Light rails carry trolleys along a welded bed whose deck is only 3 mm thick. We need the seat that goes between deck and rail at each fixing point. The rail's foot is flat and 80 mm wide. A clip holds it down on each side: 44 mm wide, 25.4 mm thick, standing at the level of the rail's foot and reaching 45.5 mm out from its edge, with an M10 x 35 screw 24 mm out from that edge. Trolley wheels bring up to 1.2 kN down on one seat. It joins the deck by welding, gets painted with it, and lives under slag. With thirty in a machine, that makes 1,800 a year.

The deck is too thin to hold an M10 thread, so this piece has to supply the thread as well as the seat. I saw it from S235 flat bar, 63.5 x 12.7 mm, and weld it down.

The screw passes 25.4 mm of clip, which leaves 9.6 mm to engage. A 12.7 mm bar takes that with room to spare, and the threads go right through, so no blind hole has to be cleared of chips.

The two M10 holes lie 64 mm to each side of the rail's middle: half the 80 mm foot plus 24. The clips' outer ends come at 85.5 mm, so a length of 190 mm supports them fully and leaves 9.5 mm beyond for the weld. The width of 63.5 mm leaves nearly 10 mm on each side of the 44 mm clip. Two saw cuts and two tapped holes in a jig are all the work, which matters at 1,800 a year.

The model, in OpenSCAD:

```openscad
// Rail pad, stood on one sawn end: z runs across the rail, whose middle is at z = 95, and the face at y = 6.35 is the upper one, under the rail's foot.

$fn = 96;

SIDES = [-1, 1];
BAR_13 = 12.7;
BAR_64 = 63.5;
RAIL_FOOT = 80;
PAD_L = 190;
CLIP_BOLT_X = 24;
CLIP_BOLT_D = 10;  // M10, tapped through
eps = 0.1;

width = BAR_64;
height = BAR_13;
length = PAD_L;

module rail_pad_holes() {
    for (side = SIDES)
        translate([0, 0, PAD_L / 2 + side * (RAIL_FOOT / 2 + CLIP_BOLT_X)])
            rotate([90, 0, 0])
                cylinder(d = CLIP_BOLT_D, h = height + 2 * eps, center = true);
}

difference() {
    translate([-width / 2, -height / 2, 0])
        cube([width, height, length]);
    rail_pad_holes();
}
```
